- In a four-pole rotor, each field coil's end turns stick out 50 mm past the iron core and want to fly outward. Two of these bars per pole hold them in.
- Datum: the shaft's axis and the core's end faces, 470 mm apart.
- Each bar runs lengthways through the pole's iron, which is punched to suit, and bears on the coil's outer face, 160 mm from the axis. The bars lie 42 mm to each side of the pole's middle.
- A copper ring at each core end has round notches for the bars, 25 mm across and open toward the shaft. The bars must not touch it.
- Load: 5 kN on each bar's end at 1,500 rpm, centred 30 mm from the core. It must survive 20% overspeed.
- Hot, varnished, never serviced.
- 960 a year.

Each end of the bar is a short cantilever. At 1,500 rpm the coil bends it with 5,000 × 30 = 150,000 N mm. The bar's own end, 0.155 kg at 176 mm from the shaft's axis, adds 673 N at 26 mm, or 17,500 N mm. A 22 mm round has a section modulus of 1,045 mm³, so the stress is 160 MPa. At 20% overspeed the force grows 1.44 times, to 231 MPa. That is about the yield of plain S235, so the bar is C45, which yields above 300 MPa.

22 mm also leaves 1.5 mm to the copper in the ring's notches.

The length is 574 mm: the core plus 52 mm at each end, which covers the coil's 50 mm overhang.

Bright round bar is straight and true enough to slide through the stacked iron as delivered. The only work is sawing to length, chamfering and blackening. Sharp ends would cut the coil's wrapping as the bar slides in over the end turns, so both have a 1 mm chamfer. That leaves 51 mm of full round outside the core, still more than the coil's 50 mm. Varnish then locks the bar in place, so it needs no thread or groove.

The model, in build123d:

```python
"""Support bar. Two pass through each shoe, and bear the wrapped end turns of its coil.

Drawn along z on its own axis, not the shaft's, with one end at z = 0: the core's end faces are at z = 52 and 522.
"""

from build123d import *

CORE_X = (385, 855)
SUPPORT_D = 22
SUPPORT_OUT = 52
CUT = Mode.SUBTRACT
WAY = {"x": Vector(1, 0, 0), "y": Vector(0, 1, 0), "z": Vector(0, 0, 1)}
X, Y, Z = WAY.values()


def disc(d, at=(0, 0), bore=0):
    return Pos(*at) * Face(Wire.make_circle(d / 2), [Wire.make_circle(bore / 2)] if bore else [])


def prism(sketch, axis, start, end, mode=Mode.ADD, at=Location()):
    """Extrudes a sketch, or several, along an axis. Their u, v are y, z along x; x, z along y; x, y along z."""
    plane = {"x": Plane.YZ.offset(start), "y": Plane.XZ.offset(-start), "z": Plane.XY.offset(start)}[axis]
    faces = [at * plane.location * face for face in (sketch if isinstance(sketch, list) else [sketch])]
    extrude(faces, end - start, dir=way_of(at, WAY[axis]), mode=mode)


def holes(d, places, axis, start, end, at=Location()):
    prism([disc(d, place) for place in places], axis, start, end, CUT, at)


def way_of(place, way=Z):
    return (place * Pos(way)).position - place.position


def length(span):
    return span[1] - span[0]


def flat_plate(sketch, t, *drilled):
    """A plate on z = 0 with sets of holes (d, places)."""
    with BuildPart() as plate:
        prism(sketch, "z", 0, t)
        for d, places in drilled:
            holes(d, places, "z", 0, t)
    return plate.part


with BuildPart() as bar:
    add(flat_plate(disc(SUPPORT_D), length(CORE_X) + 2 * SUPPORT_OUT))
    chamfer(bar.edges().filter_by(GeomType.CIRCLE), 1)  # sharp ends would cut the coil's wrapping

result = bar.part
```
